This is the pressure tube of a double-acting air cylinder: a piston with 50 mm U-cup seals and a 49.9 mm plastic guide band slides in it, on unoiled air at up to 10 bar and -10 to 60 °C. Two caps, 64 mm square, close it with their faces 146 mm apart; measured from each end face, a 49.94 mm spigot enters 6 mm with an O-ring centred at 2.8 mm, and four M8 screws on a 46.5 mm square about the bore reach 15.5 mm in. Magnetic switches must slide in along the sides and underneath, in T-slots 5.2 mm wide at the mouth and 6.5 mm inside, all within a 72 mm square, while the top carries a 50 x 30 mm label; 3,000 are needed a year.

Slots, screw channels and outside shape run the full length, so one extrusion die gives them all, and 438 m a year keeps it busy. I take 6063-T6, which extrudes well and anodises hard. The bore is turned, honed and hard anodised, because the seals run without oil.

The outside is 64 mm square, flush with the caps. Three sides have two switch slots each, 22 mm apart and 6 mm deep. Set off the centre line like this, their floors clear the round bore by 2.2 mm. Two hollows under the top save metal and leave 2 mm to the bore, the thinnest wall under pressure: 1 MPa × 50 / (2 × 2) = 12.5 MPa.

The corner channels come out of the die at 6.8 mm, ready to tap M8, 18 mm deep. Each bore mouth opens at 25° over 1.2 mm, so that the cap's O-ring slides in uncut and still seals on the straight bore.

The model, in CadQuery:

```python
"""Barrel: z = 0 at the middle of its length, the top with the label toward +y."""

from math import radians, tan
import cadquery as cq

BORE = 50
STROKE = 100
BODY_LENGTH = 106 + STROKE
SQUARE = 64
SCREW_SQUARE = 46.5  # ISO 15552 mounting square TG
CORNER_R = (SQUARE - SCREW_SQUARE) / 2
EDGE = 0.3
CAP_LENGTH = 30
SLOT_FLOOR = 26
BARREL_LENGTH = BODY_LENGTH - 2 * CAP_LENGTH
SLOT_PITCH, SLOT_MOUTH = 22, 5.2
SLOT_WIDTH, SLOT_LIP = 6.5, 1.5  # T-slot for 6.5 mm cylinder switches
FLUTE_PITCH, FLUTE_DEPTH = 35, 0.9
TOP_FLUTE_R, SIDE_FLUTE_R = 2, 1
HOLLOW_FROM, HOLLOW_TO, HOLLOW_WALL, HOLLOW_R = 5, 16.5, 2, 1.2
BORE_LEAD, LEAD_ANGLE = 1.2, 25
BARREL_TAP_DEPTH = 18
SCREW_D = 8
SCREW_DRILL = 6.8
CORNERS = [(x * SCREW_SQUARE / 2, y * SCREW_SQUARE / 2) for x, y in ((1, 1), (-1, 1), (-1, -1), (1, -1))]
SLOTTED_SIDES = (0, 180, 270)

end = BARREL_LENGTH / 2
mouth = BORE + 2 * BORE_LEAD * tan(radians(LEAD_ANGLE))


def half_section(*points):
    """A round piece's half section through (diameter, z) points, to be revolved about z."""
    return cq.Workplane("XZ").polyline([(d / 2, z) for d, z in points]).close()


def flutes(r):
    """The two flutes of the +x side."""
    x = SQUARE / 2 + r - FLUTE_DEPTH
    return (
        cq.Workplane("XY", origin=(0, 0, -end))
        .pushPoints([(x, -FLUTE_PITCH / 2), (x, FLUTE_PITCH / 2)])
        .circle(r)
        .extrude(BARREL_LENGTH)
    )


def turned(tool, side):
    return tool.rotate((0, 0, 0), (0, 0, 1), side)


slot_places = [(SLOT_FLOOR, -SLOT_PITCH / 2), (SLOT_FLOOR, SLOT_PITCH / 2)]
slots = (
    cq.Workplane("XY")
    .pushPoints(slot_places)
    .box(SQUARE / 2 - SLOT_LIP - SLOT_FLOOR, SLOT_WIDTH, BARREL_LENGTH, centered=(False, True, True))
    .pushPoints(slot_places)
    .box(SQUARE / 2, SLOT_MOUTH, BARREL_LENGTH, centered=(False, True, True))
)

hollow = (
    cq.Workplane("XY", origin=(HOLLOW_FROM, 0, 0))
    .box(HOLLOW_TO - HOLLOW_FROM, SQUARE / 2 - HOLLOW_WALL, BARREL_LENGTH, centered=(False, False, True))
    .cut(cq.Workplane("XY").cylinder(BARREL_LENGTH, BORE / 2 + HOLLOW_WALL))
    .edges("|Z")
    .fillet(HOLLOW_R)
)

# The extruded profile: six switch slots, eight flutes, four screw channels and two hollows under the top
barrel = cq.Workplane("XY").box(SQUARE, SQUARE, BARREL_LENGTH).edges("|Z").fillet(CORNER_R)
for side in SLOTTED_SIDES:
    barrel = barrel.cut(turned(slots, side)).cut(turned(flutes(SIDE_FLUTE_R), side))
barrel = (
    barrel.cut(turned(flutes(TOP_FLUTE_R), 90))
    .cut(hollow)
    .cut(hollow.mirror("YZ"))
    .faces(">Z")
    .workplane(origin=(0, 0, 0))
    .hole(BORE)
    .faces(">Z")
    .workplane(origin=(0, 0, 0))
    .pushPoints(CORNERS)
    .hole(SCREW_DRILL)
)

lead = half_section((0, end), (mouth, end), (BORE, end - BORE_LEAD), (0, end - BORE_LEAD)).revolve(
    360, (0, 0), (0, 1)
)
barrel = barrel.cut(lead).cut(lead.mirror("XY"))
for face in (">Z", "<Z"):
    barrel = (
        barrel.faces(face)
        .workplane(origin=(0, 0, 0))
        .pushPoints(CORNERS)
        .cskHole(SCREW_D, SCREW_D + 2 * EDGE, 90, depth=BARREL_TAP_DEPTH)
    )

result = barrel
```
